This frame carries every other piece of a plug-in fibre module; 200,000 are needed a year, from moulds with one side core at most. Measured from its front face and the module's underside, in mm, it has two LC ports (IEC 61754-20) 6.25 apart, with axes 3.75 up, and behind them it seats two optical barrels with 2.9 noses and 4.0 collars, the collar fronts at 14.6. A cage stops it at 9.0 and pulls with 90 N on a catch at 11.5, 2.6 wide and 0.65 deep; a 4.8 wide slider runs 2.8 to the rear under the nose, up to that catch, and a 0.8 wire handle pivots at 1.9, 0.3 up. A 12.6 x 1.0 board, its underside 2.25 up and with 2.2 wide side notches at 39.0, pushes forward with 18 N, and a 0.2 sheet sleeve, 13.5 x 8.5 outside, slides on from the rear. A plastic fork, 11.2 wide and reaching 5.9 up, is pressed in from below at 15.2 to 16.3 and clamps the collars on their seats. A 1.6 x 4 thread-forming screw, from below at 41.6 on the centre line, holds the board up, and a label 8.5 wide and 0.1 thick lies on the roof from 25.8 to 56.1.

One piece has to hold ports, catch and board in line, so I cast it in zinc and plate it with nickel. The catch then has no play, and 90 N on its 2.6 x 0.65 mm face is only 53 MPa.

The frame is open underneath, so two die halves form the roof, rails and cradles. The one slide forms both bays from the front. Their draft is 0.2 degrees, which keeps each port between 4.75 mm at the mouth and 4.66 mm at the back.

A bulkhead with two 3.0 mm holes seats the collars. The board lies up against rails, and a 2.0 x 1.0 mm post in each notch takes its push: 18 N over two posts is 5 MPa in shear.

Under the nose, teeth hold the wire and two guides the slider. Rear teeth and guides are cast longer and peened into 0.5 mm lips, saving pins. The guides' rear faces are the cage stop.

CAD program (FreeCAD, mm):

```python
"""Body. Zinc die casting: LC nose, latch post, bulkhead, roof, cradles and board rails. The left half is mirrored."""

import FreeCAD as App
import Part
from FreeCAD import Vector
from math import radians, sin, sqrt, tan

LENGTH, WIDTH, HEIGHT = 56.5, 13.5, 8.5
STOP_X = LENGTH - 47.5  # shoulder that meets the cage
HOOK_X, HOOK_W, HOOK_L, HOOK_H = LENGTH - 45, 2.6, 2.6, 0.65  # latch post
CAVITY_W, CAVITY_END = 6.3, HOOK_X + 1.7  # room for the sliding actuator
CARD_Z = 2.25
CARD_T = 1.0
PORT_PITCH, PORT, AXIS_Z, CATCH_X = 6.25, 4.69, 3.75, 3.05
KEY_W, LEDGE_TOP, BAY_TOP, LATCH_SLOT, BAY_R = 3.7, 6.8, 7.8, 2.95, 0.3
BAY_DEPTH = CATCH_X + 8.85
PORTS = (PORT_PITCH / 2, -PORT_PITCH / 2)  # transmit, receive
GAP, PLAY, CLEAR, ROOM = 0.05, 0.08, 0.1, 0.2
SHEET = 0.2
BEND_R = 0.2
CORNER_R = 0.15
EDGE_LOW = (3.3, 1.5)
EDGE_HIGH = (5.5, 6.8)
FLAP_X = 14.6
FLAP_Y = 5.5
FOLD_X = 15.7
WINDOW_Y = 4.75
LIP_H = 0.8
HEEL_CUT = (4.7, 6.15)
ROOT = 0.2
TAB_ROOT = (27.6, 5.7)
TAB_L = 1.7
TAB_W = 1.4
TAB_ANGLE = 18
DRAFT, BAY_DRAFT, CORE_DRAFT, PARTING_Z, CAST_R = 0.6, 0.2, 2, 7.3, 0.4
INSET = SHEET + GAP
BODY_END, CHIN_Z, CHIN_CHAMFER, NOSE_CHAMFER = 56.2, 0.7, 0.3, 0.4
EAR_X, DETENT_TOP, EAR_R, SCOOP_Z, SCOOP_R = 1.2, 9.3, 0.4, 7.2, 1.1
EAR_TOP = 9.0  # the outer ears stay under the formed wire at its tolerance
OPENING_END, OPENING_W, OPENING_Z, RECESS_L, RECESS_DEPTH = 7.5, 4.85, 7.65, 1.6, 0.1
PIP_X, PIP_L, PIP_H = 4.0, 0.5, 0.15
CHEEK_X, CHEEK_DEPTH = 1.8, 0.1
NOTCH_L, NOTCH_H, NOTCH_W = 1.7, 1.0, 5.6
PLATEAU_X, PLATEAU_Y, GROOVE_X, GROOVE_Y = 25.6, 4.3, 28.7, WINDOW_Y + SHEET + GAP / 2
TOOTH_X, TOOTH_Y, TOOTH_Z, MIDDLE_W, MIDDLE_Z = 0.5, (2.9, 5.2), -1.2, 1.6, -0.8
HEEL_Y, HEEL_Z = (4.6, 6.55), -0.9
CEILING, HOLE_D, INNER_Y, WALL_END, CRADLE_END = 6.85, 3.0, 5.5, 18.3, 18.0
RAIL_END, REAR_WALL_T, REAR_WALL_Z, RAMP_ANGLE = 45.8, 0.9, 4.5, 30
POST_AT, POST, HOOK_FLAT, HOOK_TIP = (39.0, 5.9), (2.0, 1.0), 0.6, 0.4
GUIDE_X, GUIDE_Y, GUIDE_Z, GUIDE_LIP_END, WIRE_SEAT_Z = 4.8, 4.3, -1.75, 7.8, -0.8
LIP = 0.5  # guides and bail seats are cast longer, and peened into lips this wide
WIRE = 0.8
PIVOT = (1.9, CHIN_Z - WIRE / 2)
THROW = 2.0
CRANK_ANGLE = -36
CRANK_X = PIVOT[0] + THROW * sin(radians(CRANK_ANGLE))
SLIDER_W = 4.8
SLIDER_Z = -1.05
YOKE_X = (CRANK_X - WIRE / 2 - CLEAR, CRANK_X + WIRE / 2 + CLEAR)
COLLAR_X = 14.6
COLLAR_D = 4.0
NECK_X = (15.2, 16.6)
BARREL_D = 4.2
RETAINER_X = (NECK_X[0], 16.3)
RETAINER_W = 11.2
RETAINER_TOP = 5.9
RIB_H = 0.2
CRUSH = 0.05
SCREW_X = 41.6
BOSS_D = 3.2
PILOT_D = 1.3
PILOT_DEPTH = 3.6
LABEL_T = 0.1
LABEL_Z = HEIGHT - INSET - CLEAR - LABEL_T


def outline(*points):
    """A polygon; a third number rounds that corner."""
    corners = [Vector(p[0], p[1], 0) for p in points]
    stops = []
    for i, corner in enumerate(corners):
        if len(points[i]) == 2:
            stops.append([corner])
            continue
        r = points[i][2]
        back = (corners[i - 1] - corner).normalize()
        ahead = (corners[(i + 1) % len(corners)] - corner).normalize()
        inward = (back + ahead).normalize()
        angle = back.getAngle(ahead) / 2
        reach = r / tan(angle)
        stops.append([corner + back * reach, corner + inward * (r / sin(angle) - r), corner + ahead * reach])
    edges = []
    for i, stop in enumerate(stops):
        if len(stop) == 3:
            edges.append(Part.Arc(*stop).toShape())
        start, end = stop[-1], stops[(i + 1) % len(stops)][0]
        if start.distanceToPoint(end) > 1e-6:  # full rounds leave no straight between them
            edges.append(Part.makeLine(start, end))
    return Part.Face(Part.Wire(edges))


def lengthwise(face, y=0):
    """Stand a drawing up in the XZ plane, at y."""
    return face.rotated(Vector(0, 0, 0), Vector(1, 0, 0), 90).translated(Vector(0, y, 0))


def crosswise(face, x=0):
    """Stand a drawing up in the YZ plane, at x."""
    return face.rotated(Vector(0, 0, 0), Vector(1, 1, 1), 120).translated(Vector(x, 0, 0))


def loft(near, far):
    """A solid with straight sides between two faces."""
    return Part.makeLoft([near.OuterWire, far.OuterWire], True, True)


def block(x0, x1, y0, y1, z0, z1, taper=0, r=0):
    """A pad that is drawn at z0 and narrows toward z1."""
    if taper:
        d = abs(z1 - z0) * tan(radians(taper))
        near = outline((x0, y0), (x1, y0), (x1, y1), (x0, y1))
        far = outline((x0 + d, y0 + d), (x1 - d, y0 + d), (x1 - d, y1 - d), (x0 + d, y1 - d))
        return loft(near.translated(Vector(0, 0, z0)), far.translated(Vector(0, 0, z1)))
    pad = Part.makeBox(x1 - x0, y1 - y0, abs(z1 - z0), Vector(x0, y0, min(z0, z1)))
    if r:
        pad = pad.makeFillet(r, [e for e in pad.Edges if abs(e.tangentAt(e.FirstParameter).z) > 0.9])
    return pad


def make_bay():
    """The room of one LC port, drawn at its mouth, and the hole for the optical nose; the port is 4.75 at the mouth and 4.66 at the back."""
    half = PORT / 2 + BAY_DEPTH * 2 / 3 * tan(radians(BAY_DRAFT))
    floor = AXIS_Z - half

    def room(width, z0, z1, depth, r=0):
        ends = []
        for x in (0, depth):
            d = x * tan(radians(BAY_DRAFT))
            y = width / 2 - d
            corners = [(-y, z0 + d), (y, z0 + d), (y, z1 - d), (-y, z1 - d)]
            if r:
                corners = [(*c, r - d) for c in corners]
            ends.append(crosswise(outline(*corners), x))
        return loft(*ends)

    port = room(2 * half, floor, AXIS_Z + half, BAY_DEPTH, BAY_R)
    hole_l = COLLAR_X - BAY_DEPTH
    hole = Part.makeCone(
        HOLE_D / 2 + hole_l * tan(radians(CORE_DRAFT)), HOLE_D / 2, hole_l, Vector(BAY_DEPTH, 0, AXIS_Z), Vector(1, 0, 0)
    )
    return (
        port.fuse(room(2 * half, LEDGE_TOP, BAY_TOP, BAY_DEPTH))
        .fuse(room(KEY_W, AXIS_Z, (LEDGE_TOP + BAY_TOP) / 2, BAY_DEPTH))
        .fuse(room(NOTCH_W, floor, floor + NOTCH_H, NOTCH_L))
        .fuse(hole)
        .removeSplitter()
    )


lean, slope = PARTING_Z * tan(radians(DRAFT)), CEILING * tan(radians(CORE_DRAFT))
half, top, port = WIDTH / 2, HEIGHT - INSET, PORTS[0]
low_x, high_x, rail_z = EDGE_LOW[0] - CLEAR, EDGE_HIGH[0] - CLEAR, CARD_Z + CARD_T
rail_x = TAB_ROOT[0] + ROOT + TAB_L + CLEAR  # the cover's catch swings in just before the rail, which keeps the cover on
ramp_y, ramp_z = half - SHEET - (TAB_L - 2 * CORNER_R) * sin(radians(TAB_ANGLE)), TAB_ROOT[1] + TAB_W / 2 - GAP
seat, seat_x, guide_y = WIRE / 2 + PLAY, RETAINER_X[1] + RIB_H - CRUSH, SLIDER_W / 2 + CLEAR
opening = (port - OPENING_W / 2, port + OPENING_W / 2)


def make_ear(ear, reach):
    """The nose's side profile with its ear, from the middle out to reach."""
    profile = outline(
        (CHIN_CHAMFER, CHIN_Z), (low_x, CHIN_Z), (low_x, EDGE_LOW[1]), (high_x, EDGE_HIGH[1]), (high_x, HEIGHT), (CATCH_X, HEIGHT),
        (CATCH_X, ear, EAR_R), (EAR_X, ear, EAR_R / 2), (EAR_X, SCOOP_Z, SCOOP_R), (0, SCOOP_Z), (0, CHIN_Z + CHIN_CHAMFER),
    )
    return lengthwise(profile).extrude(Vector(0, reach, 0))


def make_plan(inset, z):
    """The nose's plan at height z, with its side and chamfer moved in by inset."""
    plan = outline(
        (-1, -1), (LENGTH, -1), (LENGTH, half - inset), (NOSE_CHAMFER + (sqrt(2) - 1) * inset, half - inset),
        (-1, half - NOSE_CHAMFER - 1 - sqrt(2) * inset),
    )
    return plan.translated(Vector(0, 0, z))


below = loft(make_plan(0, PARTING_Z), make_plan(lean, 0))
above = make_plan(0, PARTING_Z).extrude(Vector(0, 0, HEIGHT))
nose = make_ear(EAR_TOP, half).fuse(make_ear(DETENT_TOP, port)).common(below.fuse(above))
# sunk cheek over the parting line, and the rebate behind the ear
nose = nose.cut(block(CHEEK_X, high_x, half - CHEEK_DEPTH, half, PARTING_Z, DETENT_TOP))
nose = nose.cut(block(CATCH_X, high_x, half - INSET, half, top, HEIGHT))
nose = nose.removeSplitter()

# trunk under the cover
trunk = outline(
    (low_x, INSET), (WALL_END - slope, INSET), (WALL_END, CEILING, CAST_R), (rail_x - lean, CEILING, CLEAR), (rail_x, rail_z),
    (RAIL_END, rail_z), (RAIL_END + slope, CEILING, CAST_R), (BODY_END, CEILING), (BODY_END, top, CAST_R),
    (FLAP_X, top), (FLAP_X, HEIGHT), (low_x, HEIGHT),
)
body = lengthwise(trunk).extrude(Vector(0, half, 0))
# ramp over the catch, which is wedged under it and draws the cover down on the roof
ramp = outline(
    *[(y, ramp_z + (y - ramp_y) * tan(radians(RAMP_ANGLE))) for y in (INNER_Y - slope, half)],
    (half, CEILING), (INNER_Y - slope, CEILING),
)
body = body.fuse(crosswise(ramp, TAB_ROOT[0]).extrude(Vector(rail_x - TAB_ROOT[0], 0, 0)))
section = outline((0, 0), (half - INSET - lean, 0), (half - INSET, PARTING_Z), (half - INSET, HEIGHT, BEND_R), (0, HEIGHT))
body = body.common(crosswise(section).extrude(Vector(LENGTH, 0, 0))).removeSplitter()
roof_side = Vector((FLAP_X + BODY_END) / 2, half - INSET, top)
roof_edge = min(body.Edges, key=lambda e: e.CenterOfMass.distanceToPoint(roof_side))
body = body.makeChamfer(BEND_R / 2, [roof_edge])
body = body.fuse(block(FLAP_X, FOLD_X - CLEAR, FLAP_Y + CLEAR, half - INSET - BEND_R, top, HEIGHT))
body = body.fuse(nose)
# label floor, and the groove whose outer wall holds the cover's lip, and so its seam shut
body = body.cut(block(PLATEAU_X, LENGTH, 0, PLATEAU_Y, LABEL_Z, HEIGHT))
groove = outline(
    (PLATEAU_Y, top), (PLATEAU_Y, HEIGHT - LIP_H - ROOM), (GROOVE_Y, HEIGHT - LIP_H - ROOM),
    (GROOVE_Y, top - CLEAR), (GROOVE_Y + CLEAR, top),
)
body = body.cut(crosswise(groove, GROOVE_X).extrude(Vector(LENGTH, 0, 0)))
# room for the optics and the board, behind a closed bulkhead
body = body.cut(block(CRADLE_END - slope, LENGTH + 1, -INNER_Y, INNER_Y, 0, CEILING, CORE_DRAFT))
body = body.cut(block(COLLAR_X - ROOM, seat_x + lean, -RETAINER_W / 2 - ROOM, RETAINER_W / 2 + ROOM, 0, RETAINER_TOP + ROOM, DRAFT))
body = body.fuse(
    block(COLLAR_X - ROOM, COLLAR_X, port - COLLAR_D / 2, port + COLLAR_D / 2, AXIS_Z - COLLAR_D / 2, CEILING)
)  # square seat for the collar
cradle_r = (BARREL_D + GAP) / 2
cradle = outline(
    (port - cradle_r, 0), (port + cradle_r, 0),
    (port + cradle_r, AXIS_Z + cradle_r, cradle_r), (port - cradle_r, AXIS_Z + cradle_r, cradle_r),
)
body = body.cut(crosswise(cradle, RETAINER_X[1]).extrude(Vector(WALL_END - RETAINER_X[1], 0, 0)))
# LC bay, with the slot for the plug's latch and the opening behind its catch
body = body.cut(block(0, CATCH_X, port - LATCH_SLOT / 2, port + LATCH_SLOT / 2, OPENING_Z, DETENT_TOP))
body = body.cut(block(CATCH_X, OPENING_END, *opening, OPENING_Z, HEIGHT))
body = body.cut(block(OPENING_END, OPENING_END + RECESS_L, *opening, HEIGHT - RECESS_DEPTH, HEIGHT))
for y in opening:
    body = body.fuse(block(PIP_X - PIP_L / 2, PIP_X + PIP_L / 2, y - PIP_H, y + PIP_H, OPENING_Z, HEIGHT))
body = body.cut(make_bay().translated(Vector(0, port, 0)))
# rear wall and the post in the board's notch
body = body.fuse(block(RAIL_END - REAR_WALL_T, RAIL_END, -INNER_Y, INNER_Y, CEILING, REAR_WALL_Z, CORE_DRAFT))
post_x, post_y, post_r = POST[0] / 2, POST[1] / 2, POST[1] / 2
post = outline(
    (-post_x, -post_y, post_r), (post_x, -post_y, post_r), (post_x, post_y, post_r), (-post_x, post_y, post_r)
)
body = body.fuse(post.translated(Vector(*POST_AT, rail_z)).extrude(Vector(0, 0, -CARD_T)))
# slider's channel; SFP latch post, with an upright face and a ramp, on the land where the cage's tongue lies
body = body.cut(block(0, STOP_X, 0, guide_y, 0, CHIN_Z))
body = body.cut(block(STOP_X, CAVITY_END, 0, CAVITY_W / 2, 0, CHIN_Z))
body = body.fuse(block(CAVITY_END, HOOK_X + HOOK_L, 0, CAVITY_W / 2 - ROOM, 0, INSET))
body = body.fuse(block(HOOK_X, CAVITY_END, 0, HOOK_W / 2, 0, CHIN_Z))
hook = outline(
    (HOOK_X, 0), (HOOK_X, HOOK_W / 2), (HOOK_X + HOOK_FLAT, HOOK_W / 2), (HOOK_X + HOOK_L, HOOK_TIP / 2), (HOOK_X + HOOK_L, 0)
).extrude(Vector(0, 0, -HOOK_H))
hook_side = lengthwise(
    outline((HOOK_X, 0), (HOOK_X, -HOOK_H), (HOOK_X + HOOK_FLAT, -HOOK_H), (HOOK_X + HOOK_L, 0)), -HOOK_W
).extrude(Vector(0, 2 * HOOK_W, 0))
body = body.fuse(hook.common(hook_side))
# front teeth, which bear the bail and stop the slider, and the buttressed heel that stops the swing
body = body.fuse(block(TOOTH_X, PIVOT[0] - seat, *TOOTH_Y, CHIN_Z, TOOTH_Z, r=CAST_R / 2))
body = body.fuse(block(TOOTH_X, YOKE_X[1], -MIDDLE_W / 2, MIDDLE_W / 2, CHIN_Z, MIDDLE_Z, r=CAST_R / 2))
body = body.fuse(block(PIVOT[0] + WIRE / 2 + GAP, low_x, *HEEL_Y, CHIN_Z, HEEL_Z))
buttress = outline((low_x, INSET), (low_x, HEEL_Z), (HEEL_CUT[0] - ROOM, HEEL_Z / 2), (HEEL_CUT[0] - ROOM, INSET))
body = body.fuse(lengthwise(buttress, HEEL_Y[0]).extrude(Vector(0, HEEL_CUT[1] - ROOM - HEEL_Y[0], 0)))
# rear tooth, and the slider's guide, whose rear face is the SFP stop; each ends in its peened lip
lip_x = PIVOT[0] + seat - LIP
seat_start = Vector(lip_x, TOOTH_Y[0], PIVOT[1] - sqrt(seat**2 - (LIP - seat) ** 2))
seat_middle = Vector(PIVOT[0] + seat * sqrt(0.5), TOOTH_Y[0], PIVOT[1] - seat * sqrt(0.5))
seat_end = Vector(PIVOT[0] + seat, TOOTH_Y[0], PIVOT[1])
rear_tooth = Part.Wire([
    Part.Arc(seat_start, seat_middle, seat_end).toShape(),
    Part.makePolygon([
        seat_end,
        Vector(PIVOT[0] + seat, TOOTH_Y[0], CHIN_Z),
        Vector(low_x, TOOTH_Y[0], CHIN_Z),
        Vector(low_x, TOOTH_Y[0], WIRE_SEAT_Z),
        Vector(lip_x, TOOTH_Y[0], WIRE_SEAT_Z),
        seat_start,
    ]),
])
body = body.fuse(Part.Face(rear_tooth).extrude(Vector(0, HEEL_Y[0] - TOOTH_Y[0], 0)))
body = body.fuse(block(GUIDE_X, STOP_X, guide_y, GUIDE_Y, CHIN_Z, GUIDE_Z))
body = body.fuse(block(GUIDE_X, GUIDE_LIP_END, guide_y - LIP, guide_y, SLIDER_Z - CLEAR, GUIDE_Z))
body = body.removeSplitter()
body = body.fuse(body.mirror(Vector(0, 0, 0), Vector(0, 1, 0))).removeSplitter()
# the screw's boss, on the centre line
boss_h = CEILING - rail_z
boss = Part.makeCone(BOSS_D / 2, BOSS_D / 2 + boss_h * tan(radians(CORE_DRAFT)), boss_h, Vector(SCREW_X, 0, rail_z))
pilot = Part.makeCone(
    PILOT_D / 2, PILOT_D / 2 - PILOT_DEPTH * tan(radians(DRAFT)), PILOT_DEPTH, Vector(SCREW_X, 0, rail_z)
)
body = body.fuse(boss).cut(pilot).removeSplitter()

result = body
Part.show(result)
```
